- A duct that takes crumbs and grit from under a floor robot up to its tank.
- Datum: the middle of its passage at the robot's underside, z 0; x is level and points left. The floor is at z −7.
- Hole in the base: 30 mm along x, 23.9 mm across, about x 1.3.
- Hole in the deck: 26 × 23.5 mm about x 20.2. Above it is a round recess, 31.9 mm across and 1.2 mm deep, about x 22.2, its top at z 45.5.
- A foam ring and the tank's 19 mm inlet sit above the recess, on the same centre.
- Dirt comes along the floor from +x in a stream of air; suction is about 1 kPa. Over its way the base has a channel, 18 mm wide with its roof at z 3, which runs into the hole.
- The user pulls it out upward by hand to clear a blockage and pushes it back without tools.
- Wet grit, detergent. 100,000 a year.

The tank's inlet lies 22 mm to the left of the floor opening, so the duct leans 25 degrees. A straight leaning tube has no bend where crumbs could lodge, and can be drawn out along its own axis.

EPDM rubber suits water and detergent. It also seals by itself: the 24 mm tube is slightly larger than the deck's hole and is squeezed there, with no clips. The wall is 3.5 mm, stiff enough for pushing and pulling, and leaves a bore of 17 mm.

A level flange, 32 mm across and 1.2 mm thick, fills the recess. It stops the tube at the right depth, turns it the right way, and gives the foam ring a flat seat. The lower end is cut level 4.5 mm below the underside, which leaves 2.5 mm above the floor. A rim that stood whole at that height would lie across the dirt's way on the +x side. Larger crumbs would stop at it: 1 kPa on a 5 mm crumb gives about 0.02 N, far too little to bend a 3.5 mm wall. So the +x half of the lower end (x above 0) is cut away level up to z 3, the channel's roof. That opens a mouth 17 mm wide between the walls and 10 mm high above the floor.

The part in CadQuery (millimetres):

```python
"""Vacuum port. Built along its own slanted axis."""

import math
import cadquery as cq

UNDERSIDE = 7
DECK = 54.5
PORT_D, PORT_LEAN = 24, 25
CHANNEL_TOP = 10
FLANGE = 1.2
SEAL_SEAT = DECK - 2

lean = math.radians(PORT_LEAN)
level = cq.Plane(
    origin=(0, 0, 0),
    xDir=(math.cos(lean), 0, math.sin(lean)),
    normal=(-math.sin(lean), 0, math.cos(lean)),
)
reach, high = (DECK - UNDERSIDE) * math.tan(lean), SEAL_SEAT - UNDERSIDE

tube = cq.Workplane("XY").workplane(offset=-20).circle(PORT_D / 2).extrude(90)
between = (
    cq.Workplane(level)
    .workplane(offset=-4.5)
    .center(10, 0)
    .rect(120, 100)
    .extrude(high - FLANGE / 2 + 4.5)
)
flange = (
    cq.Workplane(level)
    .workplane(offset=high - FLANGE)
    .center(reach, 0)
    .circle((PORT_D + 8) / 2)
    .extrude(FLANGE)
)
bore = cq.Workplane("XY").workplane(offset=-20).circle((PORT_D - 7) / 2).extrude(90)
# Toward the channel it is open up to the channel's roof, so that crumbs can come in
opening = (
    cq.Workplane(level)
    .workplane(offset=-12)
    .center(15, 0)
    .rect(30, 40)
    .extrude(CHANNEL_TOP - UNDERSIDE + 12)
)

result = tube.intersect(between).union(flange).cut(bore).cut(opening)
```
